The nose of our quadcopter needs a glowing blue strip, so that a beginner can see which end is the front.

The datum is the middle of a notch in the chassis's nose, at its sill and outer face. The notch is 47.0 wide and 3.8 high, in a wall 1.0 thick. From 0.5 below the sill downward, the wall's inner face slopes back at 45°. The nose is bowed: its face falls back about 2.0 at the ends of the notch. The top cover comes down onto the notch's upper edge at assembly, and its wall continues the chassis's wall upward.

A board 39 wide with six blue LEDs stands 6.2 behind the outer face, from 1.8 below the sill to 3.8 above it. Two posts of the chassis hold it; their front faces stand 4.2 behind the outer face, 18 to 21 either side of the middle. The strip should look evenly lit, without six bright dots. It must not fall out or be pushed in when the nose hits something. Outdoor use, 0 to 40 °C. We need 100,000 a year.

The strip has to pass light and take knocks on the nose, which points to polycarbonate. I mould it in blue, and the mould still has to be textured to frost its faces, so that the six LEDs blend over the distance behind it. Frosting can't light what the two posts shade, though: they stand close behind the bar from 18 outward, and a bar of 46.8, to fill the notch, would be much darker over the last 5.4 at each end. So I make the bar 35.6 long, to end where the posts begin, and ask the chassis's designer to narrow the notch from 47.0 to 35.8.

The bar follows the bow of the nose and stands 0.3 proud of it. It is 35.6 long at the sill, which leaves 0.1 at each end of the narrowed notch, and 3.75 high. Its section is about 2.6 thick in the middle.

To hold it without screws or glue, I add a flange behind the wall. It reaches 0.7 below the sill and 0.65 above the notch, so the chassis and the top cover both stand in front of it and the bar can't fall out. Its lower front edge has a bevel of 0.3, without which it would cut 0.08 into the slope under the sill, over the middle 10 mm. The flange is 39.0 long, because the bar itself ends short of the posts: each end of the flange overlaps its post by 1.5, and meets it within 1 mm if the nose is hit. The bar drops in from above before the top cover closes, and its ends widen slightly upward with the draft, as the notch does. The mould parts at the upper edge, so the bar is thickest there: its back face draws in by 0.09 below that edge and by 0.04 above it. Leaning the other way, it would catch by as much in both halves of the mould.

The model, in CadQuery:

```python
"""Light bar. z is up and the nose points to -y; the middle of the notch, at its sill and outer face, is at (0, -90.1, 38.2)."""

import math
import cadquery as cq

WALL = 1.0
DRAFT = 1.0
SLOPE = math.tan(math.radians(DRAFT))
SEAM_Z = 42
NOSE = [(0, -91, 150), (24.1, -88.4, 3), (32.3, -65, 80), (33.5, -28, 8)]
WAIST_X, WAIST_Y = 23.7, -15.8
BAR_HALF, BAR_Z, BAR_PROUD = 17.8, 38.2, 0.3  # the bar ends where the posts begin to shade it
STRIP_L = 39


def both(half):
    """A whole outline, anticlockwise, from its right half."""
    return half + [(-x, y, r) for x, y, r in reversed(half) if x > 0]


def oblong(x0, x1, y0, y1, r=0):
    x0, x1 = sorted((x0, x1))
    return [(x0, y0, r), (x1, y0, r), (x1, y1, r), (x0, y1, r)]


def moved(corners, inset):
    """The outline with its sides moved inward by inset."""
    sides = []
    for a, b in zip(corners, corners[1:] + corners[:1]):
        way = cq.Vector(b[0] - a[0], b[1] - a[1], 0).normalized()
        sides.append((cq.Vector(a[0] - way.y * inset, a[1] + way.x * inset, 0), way))
    out = []
    for (p, u), (q, v), (_, _, r) in zip(sides[-1:] + sides[:-1], sides, corners):
        turn = u.cross(v).z
        point = p + u * ((q - p).cross(v).z / turn)
        out.append((point.x, point.y, r and max(r - inset * math.copysign(1, turn), 0.3)))
    return out


def ring(corners, z):
    """The closed outline at height z, its corners rounded."""
    points, runs = [cq.Vector(x, y, z) for x, y, _ in corners], []
    for before, here, after, (_, _, r) in zip(points[-1:] + points[:-1], points, points[1:] + points[:1], corners):
        u, v = (before - here).normalized(), (after - here).normalized()
        half = u.getAngle(v) / 2
        reach = r / math.tan(half)
        runs.append((here + u * reach, here + (u + v).normalized() * (r / math.sin(half) - r), here + v * reach, r))
    edges = []
    for (start, middle, end, r), following in zip(runs, runs[1:] + runs[:1]):
        if r:
            edges.append(cq.Edge.makeThreePointArc(start, middle, end))
        edges.append(cq.Edge.makeLine(end, following[0]))
    return cq.Wire.assembleEdges(edges)


def stack(corners, *levels):
    """A straight-sided solid through one outline at several levels, each (z, inset)."""
    rings = [ring(moved(corners, inset), z) for z, inset in levels]
    return cq.Workplane(obj=cq.Solid.makeLoft(rings, True))


def drafted(corners, root, tip, slope=SLOPE):
    """A rib, pad or pocket that has this outline at z = tip and widens toward z = root."""
    return stack(corners, (root, -abs(tip - root) * slope), (tip, 0))


BOWL = both(NOSE + [(WAIST_X - 4.9, WAIST_Y + 6.1, 0)])

top = SEAM_Z - 0.05
# behind the sill and the top cover's skirt
flange = (
    stack(BOWL, (BAR_Z - 0.7, WALL + 0.55), (BAR_Z - 0.4, WALL + 0.25), (top, WALL + 0.2), (top + 0.7, WALL + 0.25))  # bevelled to clear the slope under the sill
    .intersect(stack(oblong(-STRIP_L / 2, STRIP_L / 2, -95, -80), (BAR_Z - 1, 0.1), (top, 0), (top + 1, 0.05)))  # its ends reach the posts
)
bar = (
    stack(BOWL, (BAR_Z, 0.1 - BAR_PROUD), (top, -BAR_PROUD))
    .intersect(drafted(oblong(-BAR_HALF, BAR_HALF, -95, -86.4), SEAM_Z + 1, BAR_Z))
    .union(flange)
    .cut(stack(BOWL, (BAR_Z - 1, WALL + 1.25), (top, WALL + 1.35), (top + 1, WALL + 1.3)))  # thickest at top, where the mould parts
)

result = bar
```
